We have a flash converter chip that gives off 2.8 W on a plug-in card, and it needs a cooler. Please design one.

Take the centre of the chip's lid as datum. The lid is a flat metal square, 20.5 mm a side with 0.8 mm corner radii, on a ceramic body 24 mm square. It has no holes or edges to clip to. Stay within the 24 mm square so that the solder joints around it can be inspected. The next card in the rack leaves 10.7 mm above the lid.

Air at up to 45 °C flows across the lid at 2 m/s, parallel to one pair of its sides. The chip's case must stay under 85 °C. Cards are handled in a clean room, so no burrs or loose particles. We need 600 a year.

Everything hangs on surface: 2.8 W may raise the case by only 40 K. A finned 6063 extrusion, sawn to length, gives that surface with no machining of the fins.

Six fins of 1.2 mm at 3.5 mm pitch make it 18.7 mm wide. With a length of 18.5 mm it stays inside the lid's edge all round. The fins run with the air.

The gaps are 2.3 mm wide and 6.5 mm deep, 2.8 to 1, with fully round roots, which suits an extrusion die. Using all the height over the same 2 mm base would take the gaps past 3 to 1, so I stop at 8.5 mm.

The wetted area is about 1,900 mm². At 40 W/m²K the rise is 37 K, plus about 3 K through a 0.2 mm adhesive film under the flat base. That just reaches 85 °C with no help from the chip's leads, so it must be tested.

Tumbling removes the saw burrs, and black anodising seals the surface.

CAD program (FreeCAD, mm):

```python
"""Heat sink. Its origin, the centre of the underside, lies 0.2 mm above the lid's centre, on the adhesive film."""

import FreeCAD as App
import Part
from FreeCAD import Vector

FINS, FIN_T, FIN_PITCH, SINK_L, SINK_H, SINK_BASE = 6, 1.2, 3.5, 18.5, 8.5, 2

half_w = ((FINS - 1) * FIN_PITCH + FIN_T) / 2
slot_r = (FIN_PITCH - FIN_T) / 2
y0 = -SINK_L / 2

# Section in the XZ plane, with a round-bottomed slot between each pair of fins
start = Vector(-half_w, y0, 0)
last = Vector(-half_w, y0, SINK_H)
edges = [Part.makeLine(start, last)]
for i in range(FINS - 1):
    x = (i - (FINS - 2) / 2) * FIN_PITCH
    top_left = Vector(x - slot_r, y0, SINK_H)
    low_left = Vector(x - slot_r, y0, SINK_BASE + slot_r)
    bottom = Vector(x, y0, SINK_BASE)
    low_right = Vector(x + slot_r, y0, SINK_BASE + slot_r)
    top_right = Vector(x + slot_r, y0, SINK_H)
    edges += [
        Part.makeLine(last, top_left),
        Part.makeLine(top_left, low_left),
        Part.Arc(low_left, bottom, low_right).toShape(),
        Part.makeLine(low_right, top_right),
    ]
    last = top_right
edges += Part.makePolygon(
    [last, Vector(half_w, y0, SINK_H), Vector(half_w, y0, 0), start]
).Edges

section = Part.Face(Part.Wire(edges))
sink = section.extrude(Vector(0, SINK_L, 0))

# Long edges at the fin tips and the underside
corners = [
    e for e in sink.Edges
    if abs(e.CenterOfMass.y) < 1e-4
    and (e.CenterOfMass.z < 1e-4 or e.CenterOfMass.z > SINK_H - 1e-4)
]
sink = sink.makeFillet(0.4, corners)

result = sink
Part.show(result)
```
